Three of these stand round a 200 mm glass mirror, 12 thick, and carry the spring clips that hold it down. The mirror lies on 2 mm felt pads on a flat steel plate; take the plate's face as the datum.

Each spacer stands on the plate over an M3 thread. The thread's axis is 105.2 from the mirror's centre, so 5.2 from its edge. A 0.5 mm spring steel clip lies on the spacer's far end and reaches over the glass. One M3 screw passes through clip and spacer into the plate.

The mirror must neither rattle nor be bent by hard clamping, and it should stay centred. The place is dry and dark. We use 450 a year.

What matters is the length. Felt and glass stack up to 2 + 12 = 14 mm. At 13.5 the spacer is half a millimetre short, so tightening the screw springs the clip and squeezes the felt a little. The screw itself clamps against the spacer, not the glass.

The diameter does a second job. At 10 mm the spacer's side stands 0.2 from the mirror's edge, so three of them keep the glass centred without gripping it.

It is turned from 6061 aluminium bar and drilled 3.4 for the M3 screw. Both ends have 0.3 chamfers, and tumbling takes off the burrs that could chip the glass.

CAD program (OpenSCAD, mm):

```openscad
// Spacer.

$fn = 96;

CLEAR = [[3, 3.4], [4, 4.5], [5, 5.5], [6, 6.6], [8, 9], [10, 11]];  // holes for metric screws

SPACER_L = 13.5;
edge = 0.3;
eps = 0.01;

// a round along z; both ends are chamfered
module chamfered_round(d, h, c) {
    rotate_extrude()
        polygon([
            [0, 0],
            [d / 2 - c, 0],
            [d / 2, c],
            [d / 2, h - c],
            [d / 2 - c, h],
            [0, h]
        ]);
}

difference() {
    chamfered_round(10, SPACER_L, edge);
    translate([0, 0, -eps])
        cylinder(d = lookup(3, CLEAR), h = SPACER_L + 2 * eps);
}
```
